A mobile robot's upper structure is bolted down at four points, and this part is the support under one of the two rear ones. Measured down from the underside of the 7.9 mm top plate, it must offer a seat at 0 with an upright M10 thread, 15.9 mm out from the face of a 6.35 mm steel side wall whose top edge is at 5 mm; the wall is solid behind the part. The screw reaches 15.3 mm into the thread. A swinging arm passes below, its top at 101 mm and rising about 2 mm here. The part carries 3 kN down and up to 0.8 kN up when a load leaves the deck sideways. It works indoors, and 240 are needed a year.

The seat has to stand beside the wall and stop short of the arm, so a short solid bar welded to the wall does the whole job. Square S235 bar of 31.75 mm puts the thread 15.9 mm from the wall when one face lies flat against it, with no spacer or machining. Three kilonewtons over its section is only 3 MPa; the size comes from the thread's position and from the weld.

I saw it 89 mm long. That leaves 12 mm over the arm at rest and about 10 mm when it swings, and gives 84 mm of height against the wall for the weld. The top stands 5 mm above the wall, so the plate rests on the post and not on the wall's edge.

The M10 thread is 22 mm deep for the screw's 15.3 mm, and the drilled hole goes 4.5 mm further to let the tap run out.

The part in build123d (millimetres):

```python
"""Rear post."""

from build123d import *

PITCH = {3: 0.5, 4: 0.7, 5: 0.8, 6: 1, 8: 1.25, 10: 1.5, 22: 1}
DOWN = (0, 0, -1)
PLATE_Z = 237
POST = 31.75
POST_TAP = 22
REAR_POST_Z = 148


def facing(point, way, across=None):
    return Plane(origin=point, x_dir=across, z_dir=way).location


def block(xs, ys, zs, mode=Mode.ADD):
    with Locations((sum(xs) / 2, sum(ys) / 2, sum(zs) / 2)):
        Box(abs(xs[1] - xs[0]), abs(ys[1] - ys[0]), abs(zs[1] - zs[0]), mode=mode)


def sink(d, spots, way, deep):
    """Blind holes, from the spots along way."""
    with Locations(*[facing(p, way) for p in spots]):
        Cylinder(d / 2, deep, align=(Align.CENTER, Align.CENTER, Align.MIN), mode=Mode.SUBTRACT)


def pilot_depth(m, deep):
    return deep + 3 * PITCH[m]


def tap(m, spots, way, deep):
    sink(m, spots, way, deep)
    sink(round(m - PITCH[m], 1), spots, way, pilot_depth(m, deep))


with BuildPart() as p:
    block((-POST / 2, POST / 2), (-POST / 2, POST / 2), (REAR_POST_Z - PLATE_Z, 0))
    tap(10, [(0, 0, 0)], DOWN, POST_TAP)

result = p.part
```
